An oval band of light frames the control panel on a toy robot's chest, lit by coloured lamps on the circuit board behind it. Taking the board's face as datum, the chest wall has an oval hole of 24.9 × 36.3 mm, with a flat land round its back 5.4 mm in front of the board and the outer skin about 8 mm in front; the panel inside the ring is 18.96 × 30.36 mm at its front and has a rear flange whose face lies 4.05 mm from the board. The ring must spread the lamps' points into an even glow and stay in place under a child's fingers, and 100,000 are needed a year.

Light has to enter at the back and leave evenly at the front, so the ring is moulded in a diffusing polycarbonate, which also stands up to prodding fingers.

The band is 2.7 mm wide, with an opening of 19.2 × 30.6 mm at the front that leaves 0.12 mm round the panel. It is 3.9 mm deep, which gives the light some length to mix in. Its front lies 8 mm from the board, about level with the skin, and the outer edge is rounded by 0.6 mm.

At the back a flange stands out by 1.1 mm and bears on the chest's land, so the ring can't be pulled out forwards. It is 1.25 mm thick in the 1.35 mm between land and panel flange. The panel thus traps the ring with 0.1 mm of play, and neither glue nor screws disturb the glow.

CAD program (CadQuery, mm):

```python
"""Chest ring, drawn where it sits in the torso: the front faces -y, the board's face lies at y = -21, and z is the height over the waist."""

import math
import cadquery as cq

DRAFT = 0.7
SLOPE = math.tan(math.radians(DRAFT))

RING_Z, RING_WIDE, RING_HIGH, RING_BAND, RING_FRONT = 39.2, 24.6, 36, 2.7, -29
RING_SEAT = -26.4


def prism(tip, root, grow=0):
    """The ring's outline, moved outward by grow at tip, which widens by its draft toward root."""
    wider = 2 * (grow + SLOPE * (root - tip))
    return (
        cq.Workplane("XZ", origin=(0, root, RING_Z))
        .slot2D(RING_HIGH + wider, RING_WIDE + wider, 90)
        .extrude(root - tip, taper=DRAFT)
    )


result = (
    prism(RING_FRONT, RING_SEAT + 0.05, -0.03)
    .faces("<Y")
    .edges()
    .fillet(0.6)
    .union(prism(RING_SEAT + 0.05, RING_SEAT + 1.3, 1.1))
    .cut(prism(RING_FRONT - 1, RING_SEAT + 2, -RING_BAND))
)
```
